We need the seal for a battery compartment on the underside of a robotic mower that gets hosed down (IPX5). The compartment's mouth is 67 x 103 mm with 6 mm corners, in a flat plastic face. A cover plate closes it. The plate stops hard on its own rim and posts, leaving a gap of 3.4 mm to fill.

Measured from the mouth's centre, a spigot on the plate fills the mouth, the rim's inside is 80 x 132 mm, and four posts 8 mm across stand at ±33, ±63.5 mm. Both faces are mouldings and won't be perfectly flat. The plate comes off whenever a battery is changed. 16,000 a year.

The gap is fixed at 3.4 mm, so what I choose is how much softer and thicker the seal is. Solid rubber would need a lot of force and would bow the plate between its four posts. Closed-cell foam closes easily and doesn't soak up water.

I take 5 mm sheet, which is squeezed by 1.6 mm, or 32%. A 4 mm sheet would be squeezed by only 15%, with 0.6 mm in hand for two warped mouldings.

The hole is 67 × 103 mm with 6 mm corners, so the spigot centres the ring. The outside is 78 × 114 mm, which gives a band 5.5 mm wide all round. Its 11.5 mm outer corners keep that width round the bends and stay about 3 mm clear of the posts. It is a flat shape, so a steel-rule die cuts it from sheet with no moulding tool.

The part in build123d (millimetres):

```python
"""Hatch gasket."""

import math
from build123d import *

def oblong(x0, x1, y0, y1, r):
    return [(x0, y0, r), (x1, y0, r), (x1, y1, r), (x0, y1, r)]


def centred(length, width, r):
    return oblong(-length / 2, length / 2, -width / 2, width / 2, r)


BAY = centred(67, 103, 6)
GASKET = centred(78, 114, 11.5)
GASKET_SHEET = 5


def outline(corners, inset=0.0, z=0.0):
    """A closed wire round corners (x, y, radius), set in by inset."""
    points = [Vector(x, y, z) for x, y, _ in corners]
    sense = math.copysign(1, sum(a.cross(b).Z for a, b in zip(points, points[1:] + points[:1])))
    turns = []
    for k, (_, _, r) in enumerate(corners):
        a, b = (points[k] - points[k - 1]).normalized(), (points[(k + 1) % len(points)] - points[k]).normalized()
        angle = math.atan2(a.cross(b).Z, a.dot(b))
        inward = Vector(-(a + b).Y, (a + b).X).normalized() * sense
        tip, way = points[k] + inward * (inset / math.cos(angle / 2)), math.copysign(1, angle) * sense
        r = max(r - way * inset, 0.3) if r else 0
        leg = r * math.tan(abs(angle) / 2)
        turns.append((tip - a * leg, tip + inward * (way * r * (1 / math.cos(angle / 2) - 1)), tip + b * leg))
    edges = []
    for (start, middle, end), (following, _, _) in zip(turns, turns[1:] + turns[:1]):
        if (end - start).length > 1e-6:
            edges.append(Edge.make_three_point_arc(start, middle, end))
        if (following - end).length > 1e-6:
            edges.append(Edge.make_line(end, following))
    return Wire(edges)


with BuildPart() as gasket:
    with BuildSketch():
        add(Face(outline(GASKET)))
        add(Face(outline(BAY)), mode=Mode.SUBTRACT)
    extrude(amount=GASKET_SHEET)

result = gasket.part
```
